Four of these carry the liquid tank of a spraying drone from its landing legs, so we need 1,200 a year. A full tank puts 58 N on each, and three times that in a hard landing.

Measure from the point where the leg's centre line meets the middle plane of the leg bracket, 14 mm up the line from the leg's upper end; x outward, z up.
- Leg: 41.3 mm wide and 11.1 mm thick, leaning outward 28° from vertical. M4 screws come inward through it, 46 mm down the line, 10 mm either side of centre.
- Leg bracket: flat underside at z −4, with an M5 thread at x −52.
- Tank: an M5 bolt at x −82. Its support column, 16 mm across, ends at z −62, and the tank hangs from there.
- The tank's roof is at z −73.
- The tank must come off with its hangers attached.
- Crop chemicals and weather.

Tank seat and leg lie at different heights and angles, so a bent strip joins them: 5052-H32, 4.76 mm thick and 38 mm wide, with three bends of 6 mm inner radius. It lies on the leg's inner face, runs level under the bracket, drops at x −66 and ends in a shelf over the tank's column.

Fixed at the leg alone, the strip would carry the tank some 80 mm out. A screw at x −52, with an 8 mm spacer up to the bracket, cuts that to 30 mm. At its hole 174 N × 30 mm on 119 mm³ gives 44 MPa, and yield comes at about 750 N.

The M5 holes are 6.6 mm, to take up the scatter of three bends. The two leg holes are tapped M4, so the screws go in from outside and the tank comes away with its hangers. All holes are drilled in a jig after bending.

CAD program (OpenSCAD, mm):

```openscad
// Tank hanger.

$fn = 96;

ARM_Z = 460;  // axes of the drone's rotor arms over the floor; the leg bracket's top lies PLATE_TOP below them
PLATE_TOP = 27;
LEG_LEAN = 28;
LEG_T = 11.112;
LEG_FROM = 14;
TONGUE_T = 7.94;
LEG_PAIR = 32;
LEG_PAIR_Y = 10;
HANGER_T = 4.76;
HANGER_W = 38;
HANGER_R = 6;
HANGER_IN = 82;
HANGER_END = 9;
HANGER_CORNER = 8;
HANGER_HOLE = 6.6;  // M5, with room for the bends' scatter
HANGER_BOLT_X = -52;  // a screw and spacer tie its top to the bracket, close to the tank's load
HANGER_GAP = 8;
HANGER_STEP = [-66, -HANGER_GAP - (TONGUE_T + HANGER_T) / 2];  // where its upright and its top run
BELT_UNDER = 298;
SLEEVE_FLANGE_T = 6;
SLEEVE_L = 75;
eps = 0.1;

GEAR_Z = ARM_Z - PLATE_TOP - TONGUE_T / 2;  // where the middle planes of bracket and leg meet
SLEEVE_Z = BELT_UNDER - SLEEVE_FLANGE_T;
HANGER_Z = SLEEVE_Z + SLEEVE_L + HANGER_T / 2 - GEAR_Z;

function unit(v) = v / norm(v);
function left(v) = [-v.y, v.x];

// The points of a bend at b, between the directions u and v, on the left (way = 1) or right (way = -1) side.
function bend(b, u, v, thickness, radius, way) =
    let (
        turn = atan2(u.x * v.y - u.y * v.x, u * v),
        middle = b + unit(v - u) * (radius + thickness / 2) / cos(turn / 2),
        r = radius + (way * turn < 0 ? thickness : 0),
        from = atan2(u.y, u.x) - sign(turn) * 90,
        n = ceil($fn * abs(turn) / 360)
    )
    [for (i = [0:n]) middle + r * [cos(from + turn * i / n), sin(from + turn * i / n)]];

// One side of a strip bent along a centre line.
function strip_side(line, thickness, radius, way) =
    let (last = len(line) - 1)
    [
        line[0] + left(unit(line[1] - line[0])) * way * thickness / 2,
        for (k = [1:last - 1])
            each bend(line[k], unit(line[k] - line[k - 1]), unit(line[k + 1] - line[k]), thickness, radius, way),
        line[last] + left(unit(line[last] - line[last - 1])) * way * thickness / 2
    ];

// A strip bent along a centre line, with that inner radius.
module strip(line, thickness, radius) {
    one = strip_side(line, thickness, radius, 1);
    other = strip_side(line, thickness, radius, -1);
    polygon(concat(one, [for (i = [len(other) - 1:-1:0]) other[i]]));
}

// [x, z] of a point so far down the leg and so far out of its middle plane.
function down_leg(along, out = 0) = [
    along * sin(LEG_LEAN) + out * cos(LEG_LEAN),
    -along * cos(LEG_LEAN) + out * sin(LEG_LEAN)
];

module leg_hole(d, along, y) {
    rotate([0, 90 - LEG_LEAN, 0])  // x down the leg, z out of its outer face
        translate([along, y, -LEG_T - 2])
            cylinder(d = d, h = 2 * LEG_T + 2);
}

// What rounding takes off the two corners of the foot's end.
module foot_corners() {
    for (side = [0, 1])
        mirror([0, side, 0])
            translate([-HANGER_IN - HANGER_END, HANGER_W / 2, HANGER_Z])
                linear_extrude(HANGER_T + 2 * eps, center = true)
                    difference() {
                        translate([-eps, -HANGER_CORNER])
                            square(HANGER_CORNER + eps);
                        translate([HANGER_CORNER, -HANGER_CORNER])
                            circle(HANGER_CORNER);
                    }
}

HANGER_OUT = -(LEG_T + HANGER_T) / 2;
HANGER_LINE = [
    [-HANGER_IN - HANGER_END, HANGER_Z],
    [HANGER_STEP.x, HANGER_Z],
    HANGER_STEP,
    down_leg((HANGER_OUT * sin(LEG_LEAN) - HANGER_STEP.y) / cos(LEG_LEAN), HANGER_OUT),
    down_leg(LEG_FROM + LEG_PAIR + HANGER_END, HANGER_OUT)
];

module hanger() {
    difference() {
        rotate([90, 0, 0])
            linear_extrude(HANGER_W, center = true)
                strip(HANGER_LINE, HANGER_T, HANGER_R);
        foot_corners();
        for (x = [-HANGER_IN, HANGER_BOLT_X])
            translate([x, 0, HANGER_Z - HANGER_T])
                cylinder(d = HANGER_HOLE, h = HANGER_STEP.y - HANGER_Z + 2 * HANGER_T);
        for (y = [LEG_PAIR_Y, -LEG_PAIR_Y])
            leg_hole(4, LEG_FROM + LEG_PAIR, y);  // M4
    }
}

hanger();
```
